Background: a motor's front ball bearing sits in an aluminium shield. When warm, its seat lets go, and the outer ring could shift or creep round. This part must prevent both.

- The outer ring is 80 mm across and stands 0.2 mm proud of the shield's hub. The ring's rear face is the datum.
- Touch the ring only outside 71 mm diameter; its seal lies further in.
- The shield offers four M5 threads, evenly spaced on a 92 mm circle, level with the hub. They stand on every second one of its eight ribs.
- A shaft collar of 48 mm turns in the middle.
- The shield's rim begins at 114 mm diameter, and the winding 8 mm behind the datum. Screw heads need 2.8 mm of that.
- A push of 200 N on the shaft arrives here through the ring.
- It is inside the sealed motor, at up to about 100 °C. Make 10,000 a year.

The ring stands proud of the hub, so a flat plate under the four screws bears on it first and clamps it. No step needs machining. The keeper is therefore a plain washer of S355, 3 mm thick, stamped and zinc plated. Bore and blank are cut in one stroke.

With its 72 mm bore it laps the ring by 4 mm, and clears both the bearing's seal and the shaft's collar. The outside is 104 mm. The 5.5 mm screw holes then have 3.25 mm of steel outside them, and stand as far from the ring's edge inside.

With the screw heads it takes 5.8 mm of the 8 mm before the winding. The 200 N push is only 50 N a screw, so the clamping of the ring decides the plate, not the push.

The part in CadQuery (millimetres):

```python
"""Bearing keeper. Clamps the front bearing's outer ring, which then neither shifts nor creeps in its warm seat.

z runs toward the bearing: the screw heads sit on z = 0, and the ring's rear face, the datum, is at z = 3."""

import math
import cadquery as cq


def on_circle(d, *angles):
    return [(d / 2 * math.cos(math.radians(a)), d / 2 * math.sin(math.radians(a))) for a in angles]


CLEAR = {3: 3.4, 4: 4.5, 5: 5.5, 6: 7}  # clearance holes of ISO 273; coarse for M6
RELIEF_D = 72
KEEPER_D = 104
KEEPER_T = 3
WEB_RIBS = 8
KEEPER_PCD = 92
KEEPER_SCREWS = on_circle(KEEPER_PCD, *[180 / WEB_RIBS + 90 * k for k in range(4)])

keeper = (
    cq.Workplane("XY")
    .circle(KEEPER_D / 2)
    .circle(RELIEF_D / 2)
    .extrude(KEEPER_T)
    .workplane(origin=(0, 0, 0))
    .pushPoints(KEEPER_SCREWS)
    .circle(CLEAR[5] / 2)
    .cutThruAll()
)

result = keeper
```
